A level switch hangs over a feeder bowl on a horizontal rod. The rod is held by a clamp block, and the clamp block needs something to stand on. Five are wanted each year.

- The clamp has a vertical bore of 20.1 mm, is 24 mm high, and is fixed by one M6 set screw. Its middle sits 501 mm above the table.
- The fitter must be able to turn the clamp to any heading and to move it up or down.
- The table is 8 mm plate with one 9 mm hole at this place. Its underside can be reached.
- Rod and switch weigh about 0.3 kg and reach 250 mm to one side.
- An elbow may knock the clamp with 20 N. The switch should not shift by more than about 1 mm.
- Wet wiping every shift.

A round bar gives the clamp any heading and any height without further features. The 20.1 mm bore takes standard 20 mm bright bar as it comes, and stainless stands the wet cleaning.

The bar is sawn a little long and faced to 517 mm. The clamp's top edge is then at 513 mm, with 4 mm of bar above it. Left as faced, the bar's top edge would be sharp, and a hand wipes over it every shift. So it has a 1 mm chamfer, which ends 3 mm above the clamp.

A knock of 20 N at 501 mm bends the bar by 20 x 501³ / (3 x 193,000 x 7,854) = 0.6 mm, and stresses it to 10,000 / 785 = 13 MPa. So a solid 20 mm bar is stiff enough without a brace.

The foot is simply the bar's end, faced square in the lathe, with one M8 thread 18 mm deep for a screw from under the table. Left as sawn, an end 0.2 mm out of square would lean the clamp by 0.2 / 20 x 501 = 5 mm. The same knock tries to lift one edge with 10 N m / 10 mm = 1 kN, which a tightened M8 screw holds easily.

CAD program (build123d, mm):

```python
"""Left feeler post."""

from build123d import *

LEFT, RIGHT = -1, 1
PITCH = {3: 0.5, 4: 0.7, 5: 0.8, 6: 1, 8: 1.25, 10: 1.5, 12: 1.75}
TABLE_Z = 800
FEELERS = {LEFT: ((-412, 225, 1301), 74, 250, 41), RIGHT: ((375, 245, 1326), 110, 215, -36)}
FEELER_POST_D = 20
X = Vector(1, 0, 0)
Z = Vector(0, 0, 1)
UP, DOWN = (Align.CENTER, Align.CENTER, Align.MIN), (Align.CENTER, Align.CENTER, Align.MAX)


def seat(at, way=Z):
    """A place on a face, with z along its outward normal."""
    way = Vector(way)
    return Location(Plane(Vector(at), x_dir=X if abs(way.X) < 1e-9 else way.cross(Z).normalized(), z_dir=way))


def boss(d, height, points=((0, 0, 0),), way=Z):
    with Locations(*[seat(p, way) for p in points]):
        Cylinder(d / 2, height, align=UP)


def holes(d, depth, points, way=Z):
    with Locations(*[seat(p, way) for p in points]):
        Cylinder(d / 2, depth, align=DOWN, mode=Mode.SUBTRACT)


def tapped(m, depth, points, way=Z, pitch=None):
    """Blind threads, drilled three pitches deeper."""
    pitch = pitch or PITCH[m]
    holes(m, depth, points, way)
    holes(round(m - pitch, 1), depth + 3 * pitch, points, way)


def post(d, height, bottom=((0, 0),), top=(), m=8):
    with BuildPart() as bar:
        boss(d, height)
        chamfer(bar.edges().group_by(Axis.Z)[-1], 1)  # hands wipe over the top edge
        tapped(m, 2 * m + 2, [(*p, 0) for p in bottom], -Z)
        if top:
            tapped(6, 13, [(*p, height) for p in top])
    return bar.part


side = LEFT

result = post(FEELER_POST_D, FEELERS[side][0][2] - TABLE_Z + 16)
```
